Grinding dust settles on the column of our bench tool grinder, and the wheelhead's housing slides over it. Please design the wiper for the foot of that housing. It keeps grit out of the guide bore and holds back the oil that is fed in above it each shift.

Its groove is 88 mm across and 4 mm high, and starts 5 mm above the housing's lower face. The groove is closed above and below, and can be reached only through the 80 mm bore. The ground column is 79.98 mm across and has a vee keyway, 5 mm deep, down its rear.

The housing moves up and down by 140 mm, slowly, by a hand screw, and does not turn on the column. The wiper must not scratch the column. We need 500 a year.

Felt suits all three tasks: it catches dust, soaks up oil and is soft against a ground surface. It also folds, so an uncut ring 88 mm across can be pushed through the 80 mm bore and springs out into its groove. A stiff ring would have to be split, which would leave a gap for grit.

The ring fills the groove, 88 mm across and 4 mm thick. Its bore is 79 mm, so it presses on the column with a bite of (79.98 - 79) / 2 = 0.49 mm all round. A bore equal to the column would lose contact as soon as the felt wore.

It is laser-cut from sheet, which needs no cutting die for 500 a year.

The round bore ends 4.5 mm short of the floor of the column's keyway, so some dust can pass there, and some of the oil can run out. There the ring as drawn misses both needs. It must get a tongue that fills the keyway, cut 0.5 mm oversize like the bore. The column must change with it: when the housing is right down, the floor of the keyway ends 11 mm above the ring's lower face, and the tongue would be forced out. Cut 15 mm further down the column, the keyway holds the tongue over the whole travel. How much dust and oil still pass is to be tested.

The part in OpenSCAD (millimetres):

```openscad
// Column wiper. Felt ring in the foot of the housing; it keeps grit out and oil in

$fn = 192;

COLUMN_D = 80;
COLUMN_WIPER_D = 88;
COLUMN_WIPER_T = 4;
eps = 0.01;

difference() {
    cylinder(d = COLUMN_WIPER_D, h = COLUMN_WIPER_T);
    translate([0, 0, -eps])
        cylinder(d = COLUMN_D - 1, h = COLUMN_WIPER_T + 2 * eps);
}
```
